Dealers must be able to replace this shaft in the field with the gearbox still closed. It carries a toothed pulley on the output of a servo gearhead.

Datum: the front face of the rotating carrier, 59 mm across. The carrier offers a 24 mm socket 5 deep, six M6 holes threaded 9 deep on a 45 mm circle at 0°, 60° and so on, and a 4 mm dowel at 270° on that circle, standing 5 mm proud.

The pulley has a 25 H7 bore with a 0.5 mm edge chamfer, for a shaft end 42 mm long, an 8 x 7 x 36 key and an M6 end screw. It seats 11 mm ahead of the datum, and nothing may stand above that seat.

Belt pull is 800 N, 32 mm ahead of the datum; end load 2,800 N; peak torque 34 N m, reversing. Yearly need: 3,000.

Field replacement calls for screws that are reached from the front, so the shaft grows out of a 59 mm flange with six counterbored holes. The flange fills the 11 mm up to the pulley's seat. M6 x 12 screws bear on 4.5 mm of steel, get 7.5 mm of thread, and their heads lie 0.5 mm below the seat.

A 4 mm long pilot centres the shaft in the socket. Each screw must hold 34 / 0.0225 / 6 = 252 N by friction, and the dowel hole gives a second path.

C45 is enough, turned, milled and ground. At the inner end of the keyway, counting only the 21 mm round under its 4 mm depth, bending gives 800 x 18 / 909 = 16 MPa and torsion 34,000 / 1,818 = 19 MPa.

The shoulder has a 0.5 mm fillet, which the pulley's chamfer clears. The end is tapped M6, 12 mm deep.

The model, in CadQuery:

```python
"""Output shaft."""

import math
import cadquery as cq

PITCH = {2: 0.4, 2.5: 0.45, 3: 0.5, 4: 0.7, 6: 1.0}  # ISO 261 coarse threads
CLEARANCE = {2: 2.4, 2.5: 2.9, 3: 3.4, 4: 4.5, 6: 6.6}
EDGE = 0.5
PRESS = 0.02  # interference of a press fit, on diameter
SLIP = 0.03  # play of a pilot, on diameter
H6 = 0.01
HUB_D = 59
SOCKET_D = 24
OUT_CIRCLE = 45
OUT_SCREW = 6
OUT_CBORE = 11
OUT_SEAT = 4.5
OUT_ANGLES = range(0, 360, 60)
OUT_DOWEL = 4
OUT_DOWEL_ANGLE = 270
SHAFT_D, SHAFT_L, SHAFT_FLANGE_T, SHAFT_PILOT_L, SHAFT_FILLET = 25, 42, 11, 4, 0.5  # shaft end 25 h7; a hub with a 0.5 chamfer seats on the shoulder
KEY_W, KEY_H, KEY_L, KEYWAY_DEPTH, KEY_BACK = 8, 7, 36, 4, 3  # parallel key DIN 6885 A
END_THREAD, END_THREAD_L = 6, 12


def polar(radius, angle):
    return radius * math.cos(math.radians(angle)), radius * math.sin(math.radians(angle))


def spots(circle, angles):
    return [polar(circle / 2, angle) for angle in angles]


def tap_drill(size):
    return round(size - PITCH[size], 2)


def tap_drill_depth(size, depth):
    return depth + 2.5 * PITCH[size]


SHAFT_TIP = -SHAFT_FLANGE_T - SHAFT_L
KEY_Z = SHAFT_TIP + KEY_BACK + KEY_L / 2

# flange, pilot and shaft end
shaft = (
    cq.Workplane("XY", origin=(0, 0, -SHAFT_FLANGE_T))
    .circle(HUB_D / 2)
    .extrude(SHAFT_FLANGE_T)
    .edges("%CIRCLE")
    .chamfer(EDGE)
    .faces(">Z")
    .workplane()
    .circle((SOCKET_D - SLIP) / 2)
    .extrude(SHAFT_PILOT_L)
    .faces(">Z")
    .edges()
    .chamfer(EDGE)
    .faces("<Z")
    .workplane()
    .circle((SHAFT_D - H6) / 2)
    .extrude(SHAFT_L)
    .faces("<Z")
    .edges()
    .chamfer(1)
)

# shoulder
shaft = (
    shaft.faces("|Z")
    .faces("<Z[-2]")
    .edges(cq.selectors.RadiusNthSelector(0))
    .fillet(SHAFT_FILLET)
)

# screws, from the front of the flange
shaft = (
    shaft.faces("<Z")
    .workplane(offset=-SHAFT_L)
    .pushPoints(spots(OUT_CIRCLE, OUT_ANGLES))
    .cboreHole(CLEARANCE[OUT_SCREW], OUT_CBORE, SHAFT_FLANGE_T - OUT_SEAT, SHAFT_FLANGE_T)
)

# dowel
shaft = (
    shaft.copyWorkplane(cq.Workplane("XY"))
    .pushPoints(spots(OUT_CIRCLE, [OUT_DOWEL_ANGLE]))
    .hole(OUT_DOWEL + SLIP, SHAFT_FLANGE_T)
)

# end thread
shaft = (
    shaft.faces("<Z")
    .workplane()
    .hole(END_THREAD, END_THREAD_L)
    .faces("<Z")
    .workplane()
    .hole(tap_drill(END_THREAD), tap_drill_depth(END_THREAD, END_THREAD_L))
)

keyway = (
    cq.Workplane("XZ", origin=(0, SHAFT_D / 2 - KEYWAY_DEPTH, KEY_Z))
    .slot2D(KEY_L, KEY_W - PRESS, 90)  # P9
    .extrude(-KEY_H)
)

result = shaft.cut(keyway)
```
